This pinion is the driven half of a slip clutch in a small toy gearbox, and turns on a fixed 2 mm steel pin. All distances run along the pin from the face of a fixed rib. The clutch's driving wheel, 3 mm wide, lies next to the rib and must ride on this part: its two pads form a 5.3 mm bore, and two sprung V-teeth, opposite each other, reach in to a radius of 2.4 mm with flanks at 42 degrees. They pass on up to 22 mN m and then have to jump from seat to seat. The output side drives a 30-tooth wheel of module 0.5, profile shift -0.3, at 10.5 mm centres, which lies at 4.5 to 6.5 mm; the reduction is 2.5:1. Another gear on the same pin begins at 6.8 mm. Yearly need is 100,000, for greased indoor running.

Two jobs share one acetal injection moulding: a notched hub for the clutch and a pinion for the next wheel. The mould parts between them.

The hub is 5.2 mm across, which leaves the wheel's pads 0.05 mm of radial play. Its notches are 0.25 mm deep, to a radius of 2.35, so the sprung teeth bear on the flanks and not on the bottom. There are twelve; an even number lets both opposite teeth seat together. The hub is 3.2 mm long for a 3 mm wheel, so the wheel is never pinched.

The pinion has 12 teeth with a shift of +0.3, enough to avoid undercut at this count. Its tips reach a radius of 3.65, beyond the hub, and so keep the clutch wheel in place. It is 3.4 mm long and covers the driven wheel's full 2 mm. With a 2.1 mm bore, 1.3 mm of wall is left under the notches.

The part in CadQuery (millimetres):

```python
"""Clutch pinion. z = 0 is the hub's free end, 0.1 mm from the rib's face; CLUTCH_SPAN counts from the gearbox's middle, 7.1 mm before that face."""

import math
import cadquery as cq

PLAY = 0.1  # at each face of the clutch wheel
GEAR_MODULE = 0.5
GEAR_SHIFT = 0.3
PINION_TEETH = 12
GEAR_BORE = 2.1
CLUTCH_SPAN = (7.2, 13.8)
CLUTCH_WHEEL_W = 3
CLUTCH_HUB_D = 5.2
CLUTCH_NOTCHES = 12
CLUTCH_DEPTH = 0.25


def vee(foot, depth):
    """The section of a click tooth or its notch, which points along +x: it stands depth beyond the radius foot, with flanks at 42 degrees."""
    flat, sunk = 0.04, 0.15
    half = flat + (depth + sunk) / math.tan(math.radians(42))
    points = [(foot - sunk, -half), (foot + depth, -flat), (foot + depth, flat), (foot - sunk, half)]
    return cq.Workplane("XY").polyline(points).close()


def teeth(module, count, shift=0, backlash=0.06, addendum=1, z=0):
    """A 20 degree involute outline with rounded roots, and a tooth on +x."""
    pitch_r, angle = module * count / 2, math.radians(20)
    base_r, tip_r, root_r = pitch_r * math.cos(angle), pitch_r + module * (shift + addendum), pitch_r + module * (shift - 1.25)

    def half_tooth(r):
        roll = math.acos(min(base_r / r, 1))
        thickness = module * (math.pi / 2 + 2 * shift * math.tan(angle)) - backlash
        return thickness / 2 / pitch_r + math.tan(angle) - angle - math.tan(roll) + roll

    start = max(base_r, root_r + 0.4 * module)
    flank = [(r, half_tooth(r)) for r in (start + (tip_r - start) * k / 2 for k in range(3))]
    flare = min(0.26 * module / root_r, 0.8 * (math.pi / count - flank[0][1]))
    side = [(root_r, flank[0][1] + flare), (root_r + 0.35 * (start - root_r), flank[0][1] + 0.3 * flare), *flank]
    points = []
    for k in range(count):
        middle = 2 * math.pi * k / count
        tooth = [(r, middle - half) for r, half in side] + [(r, middle + half) for r, half in reversed(side)]
        points.append([(r * math.cos(a), r * math.sin(a)) for r, a in tooth])
    outline = cq.Workplane("XY", origin=(0, 0, z)).moveTo(*points[0][0])
    for tooth, following in zip(points, points[1:] + points[:1]):
        outline = (
            outline.threePointArc(tooth[1], tooth[2])
            .threePointArc(tooth[3], tooth[4])
            .lineTo(*tooth[5])
            .threePointArc(tooth[6], tooth[7])
            .threePointArc(tooth[8], tooth[9])
            .lineTo(*following[0])
        )
    return outline.close()


hub_w, length = CLUTCH_WHEEL_W + 2 * PLAY, CLUTCH_SPAN[1] - CLUTCH_SPAN[0]

hub = cq.Workplane("XY").circle(CLUTCH_HUB_D / 2).extrude(hub_w)
notch = vee(-CLUTCH_HUB_D / 2, CLUTCH_DEPTH).extrude(hub_w)
for k in range(CLUTCH_NOTCHES):
    hub = hub.cut(notch.rotate((0, 0, 0), (0, 0, 1), 360 * k / CLUTCH_NOTCHES))

pinion = teeth(GEAR_MODULE, PINION_TEETH, GEAR_SHIFT, z=hub_w).extrude(length - hub_w)
bore = cq.Workplane("XY").circle(GEAR_BORE / 2).extrude(length)

result = hub.union(pinion).cut(bore)
```
